We need 1,500 gear wheels a year to turn the platter of a hand-cranked rotary table by 10 degrees for each turn of a nitrided steel worm, in a closed, greased housing. Taking the platter's 38 mm hub face as datum, the wheel fits under it on a 17.98 mm spindle seat with a small radius in the corner, four M4 threads wait on a 28 mm circle, the housing floor lies 8.5 mm below, and the worm's axis passes 4 mm below and 30 mm from the spindle, adjustable by 0.3 mm either way. The worm is single-start and right-hand, with 3.94 mm lead, 14.84 mm pitch diameter and 20 degree flanks; the wheel must carry 7 N m with at most 0.06 degrees of play in the mesh, and our hobber feeds only straight across a blank.

Ten degrees a turn from a single-start worm means 36 teeth, on a pitch diameter of 45.16 mm. They are hobbed at 4.8 degrees to match the worm's lead angle, and thinned by 0.02 mm, which is 0.05 degrees of play at that radius.

A straight feed cuts no throat, so the teeth first touch the worm at a point. The load there is 7 / 0.0226 = 310 N. Aluminium bronze can yield and bed in against the nitrided worm, to a band I estimate at 3 mm wide, still to be tested. Bedding in that wide takes 1.5² / 14.84 x tan 20° = 0.055 mm off each flank, which opens the play to 0.13 mm, or 0.33 degrees. The worm must then be moved 0.15 mm nearer to the spindle, within its 0.3 mm, to bring the play back to 0.05 degrees.

The blank is turned 8 mm thick. That centres the teeth on the worm's axis and leaves 0.5 mm above the housing floor, so the screw heads must be sunk: the counterbores are 4.4 mm deep for 4 mm heads. They leave 3.3 mm of bronze to the tooth roots. The 18 mm bore centres the wheel, and a 1 mm chamfer on its hub side clears the corner radius.

The model, in build123d:

```python
"""Worm wheel: z = 0 is the face over the housing floor, z = 8 the face against the platter's hub."""

from math import acos, cos, degrees, pi, radians, sin, tan
from build123d import *

SEAT_D = 18
MODULE = 1.25
TEETH = 36
HELIX = 4.8
PRESSURE = 20
BACKLASH = 0.02  # thins the teeth, for a worm 30 from the spindle; the flanks are drawn as hobbed, before they bed in
WHEEL_PD = MODULE * TEETH / cos(radians(HELIX))
WHEEL_D, WHEEL_T = WHEEL_PD + 2 * MODULE, 8  # hobbed straight across, as the hobber has no radial infeed for a throat
LEAD = pi * WHEEL_PD / TEETH
WHEEL_PCD = 28
WHEEL_SCREWS = 4
WHEEL_CLEAR, WHEEL_CBORE_D, WHEEL_CBORE, WHEEL_EDGE = 4.5, 7.5, 4.4, 1  # the bore's chamfer clears the radius at the hub


def polar(r, angle):
    return r * cos(radians(angle)), r * sin(radians(angle))


WHEEL_HOLES = [polar(WHEEL_PCD / 2, 360 / WHEEL_SCREWS * (i + 0.5)) for i in range(WHEEL_SCREWS)]

pitch_r, root_r = WHEEL_PD / 2, WHEEL_PD / 2 - 1.25 * MODULE
base_r = pitch_r * cos(radians(PRESSURE))

def involute(r):
    angle = acos(min(base_r / r, 1))
    return tan(angle) - angle

def flank(r, side):
    return polar(r, side * degrees((LEAD / 2 - BACKLASH) / WHEEL_PD + involute(pitch_r) - involute(r)))

with BuildSketch() as section:
    with BuildSketch(mode=Mode.PRIVATE) as tooth:
        with BuildLine():
            for side in (1, -1):
                ThreePointArc(flank(base_r, side), flank(pitch_r, side), flank(WHEEL_D / 2, side))
            ThreePointArc(flank(WHEEL_D / 2, 1), (WHEEL_D / 2, 0), flank(WHEEL_D / 2, -1))
            Polyline(flank(base_r, 1), flank(root_r - 1, 1), flank(root_r - 1, -1), flank(base_r, -1))
        make_face()
    Circle(root_r)
    with PolarLocations(0, TEETH):
        add(tooth.sketch)
twist = degrees(WHEEL_T * tan(radians(HELIX)) / pitch_r)
with BuildPart() as wheel:
    add(Solid.extrude_linear_with_rotation(section.face().rotate(Axis.Z, -twist / 2), (0, 0, 0), (0, 0, WHEEL_T), twist))
    with Locations((0, 0, WHEEL_T)):
        CounterSinkHole(SEAT_D / 2, SEAT_D / 2 + WHEEL_EDGE, counter_sink_angle=90)
    with Locations([Pos(*at) * Rot(180, 0, 0) for at in WHEEL_HOLES]):
        CounterBoreHole(WHEEL_CLEAR / 2, WHEEL_CBORE_D / 2, WHEEL_CBORE)

result = wheel.part
```
